Needed: the piece that closes the back of a robotic mower, between its wheels, behind the chassis box and under the roof. It sees sun, rain and the garden hose, but carries nothing.

All sizes in mm from the ground under the rear axle, x rearward, z up.
- Chassis box: rear wall at x 88. Its rim, at z 143 to 149, reaches x 100.5 and y ±137.5.
- Wheels: inner faces at y ±145, radius 101, axle at z 101.
- Roof: underside at z 232 over the axle, falling 0.125 per mm rearward; outside y ±116 it lies 4 to 8 higher. It ends at x 143 in the middle and about x 105 at y ±142.
- Four chassis bosses for 3.9 mm screws face down at x 95.5: y ±25 at z 116.5, and y ±85 at z 106.5.
- A carrying bar lies below, its top at z 82, x 114 to 136. A gloved hand needs 30 above it, over a width of 100.

Yearly quantity: 20,000.

Sun and rain on a visible face lead to ASA, moulded with 2.5 mm walls, since the cover bears no load.

Its outline runs from x 139 in the middle to x 104 at y ±142, inside the roof's edge and 3 mm from the wheels. The floor lies at z 104, but that leaves only 22 mm over the carrying bar. Across the middle, about 100 mm wide, it therefore steps up to z 114, which gives the hand 32 mm under the raised floor. The back wall is cut away up to z 114 over the same width. If it hung to z 104 behind the step, right over the bar, a hand that reaches in from behind would find only 22 mm, 8 mm too little. The four screws follow the step: two bear on the raised floor and two on the low one, each under its boss.

The floor is cut out round the chassis box with about 1 to 2 mm to spare, and in the middle the top edge follows the roof 0.3 mm below it. Outside y ±116, where the roof is higher, about 5 to 12 mm stay open above the cover. The core comes from above. The side walls' front edges lean 13° and the floor's edge 4°, so cavity and core can close on each other there without rubbing.

The model, in build123d:

```python
"""Tail cover. The tub is the chassis box."""

from math import radians, tan
from build123d import *

SIDES = (-1, 1)  # left, right
WALL = 3
THIN = 2.5
DRAFT = 1.5
SHUT_OFF = 4  # the lean of edges at which one half of a mould closes on the other
GAP = 0.3
INSIDE_R = WALL / 2
CLEAR = 4.4
PANEL_Z, PANEL_SLOPE = 238.2, 0.125
TAIL_COVER = [(139, 0), (134, 32), (121, 86), (104, 142)]
TAIL_COVER_FRONT, TAIL_COVER_Z = 59, (104, 221)
TAIL_MOUNTS = [(95.5, s * y) for y in (25, 85) for s in SIDES]
GRIP, GRIP_Z = [(134, 0), (129, 32), (124, 52), (70, 52)], 114  # room for a gloved hand in the tub and the tail cover
TUB_NOSE, TUB_TAIL, TUB_HALF = -374, 88, 125
TUB_OUTLINE = [(TUB_NOSE, 62), (-344, TUB_HALF), (TUB_TAIL, TUB_HALF)]
TUB_CORNER = 20


def both(half):
    """A closed outline from its half on the right."""
    return [*half, *[(x, -y) for x, y in half[::-1] if y]]


def slab(corners, z0, z1, r=0, draft=DRAFT, grow=0, on=Plane.XY):
    """A drafted block with round corners: full size at z0, narrower toward z1."""
    way = 1 if z1 > z0 else -1
    points = [(x, way * y) for x, y in corners]
    clockwise = sum(a[0] * b[1] - b[0] * a[1] for a, b in zip(points, points[1:] + points[:1])) < 0
    with BuildPart() as block:
        with BuildSketch() as base:
            with BuildLine():
                Polyline(points[::-1] if clockwise else points, close=True)
            make_face()
            if grow:
                offset(amount=grow, kind=Kind.INTERSECTION)
            if r:
                fillet(base.vertices(), max(r + grow, 1))
        extrude(amount=abs(z1 - z0), taper=draft)
    return on.location * Pos(0, 0, z0) * Rot(90 - 90 * way, 0, 0) * block.part


def peg(at, d, z0, z1, draft=0.5, on=Plane.XY):
    """A boss or a cored hole: d across at z0, narrower toward z1."""
    base = Plane((*at, z0), x_dir=(1, 0, 0), z_dir=(0, 0, z1 - z0))
    h = abs(z1 - z0)
    return on.location * (Solid.make_cone(d / 2, d / 2 - h * tan(radians(draft)), h, base) if draft else Solid.make_cylinder(d / 2, h, base))


def bore(at, d, z0, z1, on=Plane.XY):
    return peg(at, d, z0, z1, 0, on)


def across(profile, half=250):
    """A side view (x, z) drawn right through the mower."""
    return slab(profile, -half, half, draft=0, on=Plane.XZ)


def sharp(part, inside=True, z=(-999, 999)):
    """A part's sharp inside edges, or its sharp outside ones, that lie between two heights."""
    normals, edges = {}, ShapeList()
    for face in part.faces():
        for edge in face.edges():
            normal = face.normal_at(edge @ 0.5)
            other = normals.setdefault(edge, normal)
            if normal.get_angle(other) > 30 and (normal.cross(other).dot(edge % 0.5) < 0) == inside:
                edges.append(edge)
    return edges.filter_by(lambda edge: z[0] - 0.01 < (edge @ 0.5).Z < z[1] + 0.01)


def rounded(body, r, end=-1):
    """A body with the edges of its top rounded, or with end 0 those of its underside."""
    return body.fillet(r, body.faces().sort_by(Axis.Z)[end].edges())


def sloped(x, z, slope):
    return Plane((x, 0, z), x_dir=(1, 0, slope), z_dir=(-slope, 0, 1))


PANEL = sloped(0, PANEL_Z, -PANEL_SLOPE)


def tail_cover_body(inset=0):
    foot, top = TAIL_COVER_Z
    return slab(both([*TAIL_COVER, (20, TAIL_COVER[-1][1])]), top + inset, foot + inset, r=6, draft=1, grow=-inset)


def grip(foot, grow=0):
    return slab(both(GRIP), foot, GRIP_Z + grow, r=6, draft=1, grow=grow)


def tail_cover_front(grow=0):
    """What the tail cover leaves free ahead of it, for the wheels and the tub."""
    foot, top = TAIL_COVER_Z
    slant = across([(0, 90), (TAIL_COVER_FRONT + 28 + grow, 90), (TAIL_COVER_FRONT - 3 + grow, top + 1), (0, top + 1)])
    return [slant, tub_slab(foot - 1, GRIP_Z + THIN + 0.5, 1 + grow, SHUT_OFF)]


def tub_slab(z0, z1, grow=0, draft=DRAFT):
    """A slab of the tub's outline at its rim."""
    return slab(both(TUB_OUTLINE), z0, z1, TUB_CORNER, draft, grow)


foot, top = TAIL_COVER_Z
with BuildPart() as cover:
    add(tail_cover_body())
    add(tail_cover_body(THIN), mode=Mode.SUBTRACT)
    add(grip(foot + 1, THIN))
    fillet(sharp(cover.part), THIN / 2)
    hollow = both([(TAIL_COVER[0][0] + 10, GRIP[-1][1]), GRIP[-1]])  # runs out through the back wall, for a hand from behind
    add(rounded(slab(hollow, foot - 1, GRIP_Z, r=6, draft=1), INSIDE_R), mode=Mode.SUBTRACT)
    split(bisect_by=PANEL.offset(-2 * WALL - GAP), keep=Keep.BOTTOM)
    add(tail_cover_front(), mode=Mode.SUBTRACT)
    add([bore(at, CLEAR, foot - 1, GRIP_Z + 4) for at in TAIL_MOUNTS], mode=Mode.SUBTRACT)

result = cover.part
```
